This piece is the last resort if the control fails: it sits on the turret and stops two axes. Measure from axis 2, along the seat.

The seat is a flat pocket in an aluminium casting, 33.4 mm wide, with 5.5 mm corners. It is closed 71.8 mm from axis 2 and open at the far end. Its side walls are about 10 mm high at the closed end and run out to nothing at about 90 mm. Two M6 threads lie at 77.5 mm, 8 mm to each side.

A fixed lug, 13 mm wide, passes 87 mm from axis 1 and touches at about 103 mm along the seat. The turret must turn freely to 170° each way and stop soon after. That drive peaks at 304 N m, and at one end the arm's weight adds 136. The lug belongs to a costly casting and must outlive this piece.

The upper arm comes down on the outer face at about 97 mm, with up to 400 N m, and should rest 11 mm above the seat. Each struck face gets a 3 mm urethane pad. 800 a year.

The dog must hold (304 + 136)/0.087 = 5.1 kN sideways, yet give way before the casting does. A ductile steel with a known yield does that, so it is S355, laser-cut and zinc plated.

Thickness is 8 mm, which with the 3 mm pad rests the arm at 11. A bar 33 mm wide fills the pocket, but the pocket's walls are too low to take the twist alone. Bearing at best 12 mm apart, the front one would get 5.1 × 29/12 = 12 kN on some 40 mm², or 300 MPa, and cast aluminium yields at about 200. So they bruise a little until the two M6 bear in their holes, and these must be able to take it all. When the finger folds, at 5.8 kN, that is 5.8 × 25.5/16 = 9.2 kN along the seat and 2.9 kN across it, together 9.7 kN on each. An M6 of class 8.8 shears at about that, one of class 10.9 at about 12 kN, so the screws must be 10.9. After a crash they are changed with the dog, and the pocket is looked at.

From the bar a finger 9 mm wide runs out to 110 mm. The lug pushes about 10 mm from its root. From the drive alone, 35 N m on 8 × 9²/6 = 108 mm³ is 324 MPa, just under the 355 yield. With the weight its edges yield, but it folds only at 8 × 9²/4 × 355 / 10 mm = 5.8 kN. With both pads it is 15 mm wide, and meets the lug just under a degree past 170°.

From the upper arm it gets 400/0.097 = 4.1 kN, only 5 mm beyond the bar.

CAD program (CadQuery, mm):

```python
"""Stop dog."""

import cadquery as cq

CLEAR = {2: 2.4, 2.5: 2.9, 3: 3.4, 4: 4.5, 5: 5.5, 6: 6.6, 10: 11, 12: 13.5}

DOG_THICK = 8
DOG_BAR, DOG_HALF, DOG_END, DOG_FINGER, DOG_SCREWS = (72, 92), 16.5, 110, 4.5, [(77.5, 8), (77.5, -8)]

bar = (
    cq.Workplane("XY", origin=(DOG_BAR[0], 0, 0))
    .box(DOG_BAR[1] - DOG_BAR[0], 2 * DOG_HALF, DOG_THICK, centered=(False, True, False))
    .edges("|Z and <X")
    .fillet(5.5)
    .edges("|Z and >X")
    .fillet(2)
)

# The finger starts inside the bar
finger_start = DOG_BAR[1] - 10
finger = (
    cq.Workplane("XY", origin=(finger_start, 0, 0))
    .box(DOG_END - finger_start, 2 * DOG_FINGER, DOG_THICK, centered=(False, True, False))
    .edges("|Z and >X")
    .fillet(1.5)
)

# Hollow bends where the finger meets the bar
inner_corners = cq.selectors.BoxSelector(
    (DOG_BAR[1] - 1, -DOG_FINGER - 1, 0),
    (DOG_BAR[1] + 1, DOG_FINGER + 1, DOG_THICK),
)

result = (
    bar.union(finger)
    .edges("|Z")
    .edges(inner_corners)
    .fillet(1.5)
    .faces(">Z")
    .workplane(origin=(0, 0, 0))
    .pushPoints(DOG_SCREWS)
    .hole(CLEAR[6])
)
```
